- Lifts one corner of an 80 g toy quadcopter; turns anticlockwise seen from above.
- Datum: the hub's underside on the shaft's axis, z up; mm.
- Shaft: 1.5 diameter, top end at z 7. It has a flat 0.5 from the axis, centred at z 3.5.
- Held by one 1×2.5 tapping screw driven sideways onto that flat, so that users can change it.
- Lift: 0.2 N in hover, 0.31 N at 9,500 rpm with 2.8 N mm available.
- Room: blades to radius 51 and height to z 12, since the arms fold the rotors together.
- It hits walls, furniture and fingers.
- 200,000 a year.

Little power is available: 2.8 N mm at 9,500 rpm is 2.8 W. The blades use nearly all the radius allowed, 50 mm, because a larger disc needs less power for the same lift. The ideal figure for 0.31 N is 1.26 W, so the propeller has to reach 45 %, which is to be tested.

Each blade is a cambered aerofoil, 12 mm wide at radius 27 and 1.2 mm thick there. Its angle falls from 38° at the root to 10° at the tip, as the speed rises outward.

I mould it in polypropylene, which bends in a knock where a stiffer plastic would snap.

The hub is 5.8 mm across with a 1.55 mm bore, 7 mm deep, so it slips on and rests on the shaft's end. A 0.8 mm hole at z 3.5, square to the blades, takes the screw. The pointed spinner ends at z 10.5.

The part in CadQuery (millimetres):

```python
"""Anticlockwise propeller."""

from math import cos, radians, sin
import cadquery as cq

LEAD_IN = 0.3
SHAFT_D = 1.5
SHAFT_L = 24
SHAFT_Z = 7.5
HUB_Z, BLADE_Z, SPINNER_TOP = 24.5, 28, 35
HUB_D, SPINNER_TIP = 5.8, 1.1
HUB_BORE, HUB_DEPTH = SHAFT_D + 0.05, SHAFT_Z + SHAFT_L - HUB_Z  # the hub slips on until the shaft's end meets the bore's floor
HUB_PILOT_D = 0.8
TRAILING_EDGE = 0.3
AEROFOIL = ((0.015, 0.3), (0.06, 0.58), (0.15, 0.86), (0.32, 0.92), (0.55, 0.85), (0.8, 0.62), (0.92, 0.38), (1, 0))  # share of the chord from the nose, share of the thickness
BLADE = (  # radius, chord, pitch angle, thickness, camber
    (1.5, 4.8, 38, 1.6, 0.05), (7, 6.8, 31, 1.4, 0.15), (13, 9.6, 24, 1.3, 0.35), (20, 11.6, 19, 1.2, 0.5), (27, 12, 15, 1.2, 0.5),
    (34, 11.4, 13, 1.2, 0.45), (41, 9.8, 11.5, 1.1, 0.35), (46, 7.6, 10.5, 1, 0.25), (48.8, 4.8, 10, 0.9, 0.15), (50, 2, 10, 0.8, 0.05))


def polar(radius, angle, x=0):
    return x + radius * cos(radians(angle)), radius * sin(radians(angle))


def blade_section(radius, chord, pitch, thickness, camber, hand):
    """A cambered aerofoil with a round nose, on the blade along +y; hand is 1 if it turns anticlockwise."""
    slope = radians(pitch)

    def skin(along, share, side):
        half = (thickness * share + TRAILING_EDGE * along) / 2 / cos(slope)
        return cq.Vector(
            hand * chord * (along - 0.5) * cos(slope),
            radius,
            BLADE_Z - HUB_Z + chord * (0.5 - along) * sin(slope) + 4 * camber * along * (1 - along) + side * half,
        )

    points = [*(skin(*row, 1) for row in reversed(AEROFOIL)), skin(0, 0, 0), *(skin(*row, -1) for row in AEROFOIL)]
    steps = [*(-(along ** 0.5) for along, _ in reversed(AEROFOIL)), 0, *(along ** 0.5 for along, _ in AEROFOIL)]
    return cq.Wire.assembleEdges([cq.Edge.makeSpline(points, parameters=steps), cq.Edge.makeLine(points[-1], points[0])])


hand = 1

mid, r = BLADE_Z - HUB_Z, HUB_D / 2
tip = lambda angle: polar(SPINNER_TIP, angle, SPINNER_TOP - HUB_Z - SPINNER_TIP)[::-1]

# hub and spinner
hub = (
    cq.Workplane("XZ")
    .moveTo(0, 0)
    .lineTo(r - 0.7, 0)
    .lineTo(r - 0.1, 0.9)
    .lineTo(r, mid)
    .lineTo(r - 0.05, mid + 2)
    .threePointArc((r - 0.65, mid + 4.3), tip(55))
    .threePointArc(tip(30), tip(0))
    .close()
    .revolve(360, (0, 0, 0), (0, 1, 0))
)

blade = cq.Workplane(obj=cq.Solid.makeLoft([blade_section(*row, hand) for row in BLADE]))

bore = (
    cq.Workplane("XZ")
    .polyline([
        (0, 0),
        (HUB_BORE / 2 + LEAD_IN, 0),
        (HUB_BORE / 2, LEAD_IN),
        (HUB_BORE / 2, HUB_DEPTH),
        (0, HUB_DEPTH),
    ])
    .close()
    .revolve(360, (0, 0, 0), (0, 1, 0))
)

# hole of the cross screw
pilot = cq.Workplane("YZ", origin=(0, 0, mid)).circle(HUB_PILOT_D / 2).extrude(HUB_D)

result = (
    hub
    .union(blade)
    .union(blade.rotate((0, 0, 0), (0, 0, 1), 180))
    .cut(bore)
    .cut(pilot)
)
```
